This gear sits third in the train of a 2 g RC servo, free on a 0.6 mm steel pin between a 1.3 mm hub, which is height zero, and a ceiling at 3.9 mm. On a common axis 4.2 mm from the pin, it is driven by a pinion (13 teeth, module 0.15, shift +0.5, up to height 0.9) at about 3.2:1, and drives a wheel (30 teeth, module 0.2, no shift, addendum 1.2 modules, height 1.25 to 3.25) at about 2.7:1, all with 20° teeth. It takes 6.4 mN·m at stall and runs at 340 rpm, within a radius of 3.45 mm up to height 1.25 and 1.64 mm from height 1.4, and its centres may spread by 0.03 mm as the case takes up moisture from room air; plan on 200,000 a year.

Both meshes lie on the same centre distance, so the tooth counts follow: 42 teeth of module 0.15 for the wheel, and 11 of module 0.2 for the pinion, shifted by half a module to thicken its roots.

The two toothings see different forces. The wheel takes about 6.4/3.15 = 2 N, and its 1 mm face ends just above its mate. The pinion passes on about 5 N, so it runs the full height above the wheel and meshes over all 2 mm. Acetal bears this, slides on steel without a bush and is moulded in one shot.

At 3.8 mm tall, the gear keeps 0.1 mm of end play under the ceiling. The long 0.62 mm bore holds it square on the pin. The wheel's addendum of 1.2 modules keeps the teeth engaged when the centres spread. A bevel on top of the pinion leads the mating wheel in during assembly, and wells under the wheel sink the gates.

The model, in FreeCAD:

```python
"""Third gear."""

from math import acos, cos, degrees, radians, sin, tan
import FreeCAD as App
import Part
from FreeCAD import Vector

UPPER_SEAM = 10.3
TOWER_TOP = 16.9
WALL = 0.6
SLIP = 0.02
FINE_MODULE, LAST_MODULE, PRESSURE_ANGLE = 0.15, 0.2, 20
THIRD_PINION = 11
THIRD_WHEEL = 42
PINION_SHIFT, ROOT_ROUND = 0.5, 0.3  # in modules
PINION_FORM, WHEEL_FORM = (PINION_SHIFT, 0.95, 1.35), (0, 1.2, 1.2)  # shift, addendum and dedendum, in modules
BACKLASH = 0.01  # in each mesh
PIN_D = 0.6
RUNNING = 0.02
END_PLAY = 0.1
FACE = 0.8
THIRD_FACE = 1.0
LEAD_IN, TOOTH_LEAD = 0.2, 0.15  # at the gears' bores, and at the upper ends of the pinions' teeth
WELLS, WELL_R, WELL_D, WELL_DEPTH = 3, 1.7, 0.7, 0.1  # the gates lie sunk under each wheel
STAGE = FACE + 2 * END_PLAY  # from wheel to wheel
FIRST_Z = UPPER_SEAM + END_PLAY  # the undersides of the stack follow from here
THIRD_Z = FIRST_Z + 2 * STAGE
TOWER_UNDER = TOWER_TOP - WALL


def polar(radius, angle, z=0):
    return Vector(radius * cos(radians(angle)), radius * sin(radians(angle)), z)


def end_bevel(inner, outer, top, drop):
    """The ring that bevels the upper end of teeth, from one radius out to another."""
    corners = [Vector(inner, 0, top), Vector(outer, 0, top - drop), Vector(outer, 0, top)]
    profile = Part.Face(Part.makePolygon(corners + corners[:1]))
    return profile.revolve(Vector(0, 0, 0), Vector(0, 0, 1), 360)


def tooth_radii(module, teeth, form):
    """Root and tip."""
    shift, addendum, dedendum = form
    return module * (teeth / 2 + shift - dedendum), module * (teeth / 2 + shift + addendum)


def gear_outline(module, teeth, form, z, turn=0):
    """Involute spur teeth with round roots; the first is centred on +x, or so many degrees past it."""
    pitch, pressure = module * teeth / 2, radians(PRESSURE_ANGLE)
    base, (root, tip) = pitch * cos(pressure), tooth_radii(module, teeth, form)

    def half_tooth(radius):
        roll = acos(min(base / radius, 1))
        at_pitch = (2 * form[0] * module * tan(pressure) - BACKLASH / 2) / (2 * pitch)
        return 90 / teeth + degrees(at_pitch + tan(pressure) - pressure - tan(roll) + roll)

    foot = root + ROOT_ROUND * module
    start = max(base, foot)
    flank = [start + (tip - start) * (k / 4) ** 1.5 for k in range(5)]
    curves = []
    for k in range(teeth):
        centre, gap = turn + k * 360 / teeth, turn + (k + 0.5) * 360 / teeth
        rise = [polar(r, centre - half_tooth(r), z) for r in flank]
        fall = [polar(r, centre + half_tooth(r), z) for r in reversed(flank)]
        foot_up = polar(foot, centre - half_tooth(foot), z)
        foot_down = polar(foot, centre + half_tooth(foot), z)
        if foot < base:
            curves.append(Part.LineSegment(foot_up, rise[0]))
        curves += [Part.Arc(*rise[:3]), Part.Arc(*rise[2:])]
        curves.append(Part.LineSegment(rise[-1], fall[0]))
        curves += [Part.Arc(*fall[:3]), Part.Arc(*fall[2:])]
        if foot < base:
            curves.append(Part.LineSegment(fall[-1], foot_down))
        curves.append(Part.Arc(foot_down, polar(root, gap, z), polar(foot, 2 * gap - centre - half_tooth(foot), z)))
    return Part.Face(Part.Wire([curve.toShape() for curve in curves]))


def pinion_teeth(module, teeth, z, top):
    """The bevel at their upper ends leads the wheel into mesh, and leaves a small thrust face."""
    root, tip = tooth_radii(module, teeth, PINION_FORM)
    pinion = gear_outline(module, teeth, PINION_FORM, z).extrude(Vector(0, 0, top - z))
    return pinion.cut(end_bevel(root - SLIP, tip + SLIP, top, TOOTH_LEAD))


def wheel_teeth(module, teeth, face, form=WHEEL_FORM):
    """A wheel with a gap on the x axis. A ring of wells in its underside keeps the torn gates below the face."""
    wheel = gear_outline(module, teeth, form, 0, 180 / teeth).extrude(Vector(0, 0, face))
    for k in range(WELLS):
        wheel = wheel.cut(Part.makeCone(WELL_D / 2, WELL_D / 2 - WELL_DEPTH, WELL_DEPTH, polar(WELL_R, k * 360 / WELLS)))
    return wheel


def running_bore(shaft, height):
    radius = (shaft + RUNNING) / 2
    bore = Part.makeCylinder(radius, height)
    return bore.fuse(Part.makeCone(radius + LEAD_IN, radius, LEAD_IN)).removeSplitter()


def make_third_gear():
    """Free on the pin, with the coarse pinion that drives the output"""
    height = TOWER_UNDER - END_PLAY - THIRD_Z
    gear = wheel_teeth(FINE_MODULE, THIRD_WHEEL, THIRD_FACE)
    gear = gear.fuse(pinion_teeth(LAST_MODULE, THIRD_PINION, THIRD_FACE, height))
    return gear.cut(running_bore(PIN_D, height))


result = make_third_gear()
Part.show(result)
```
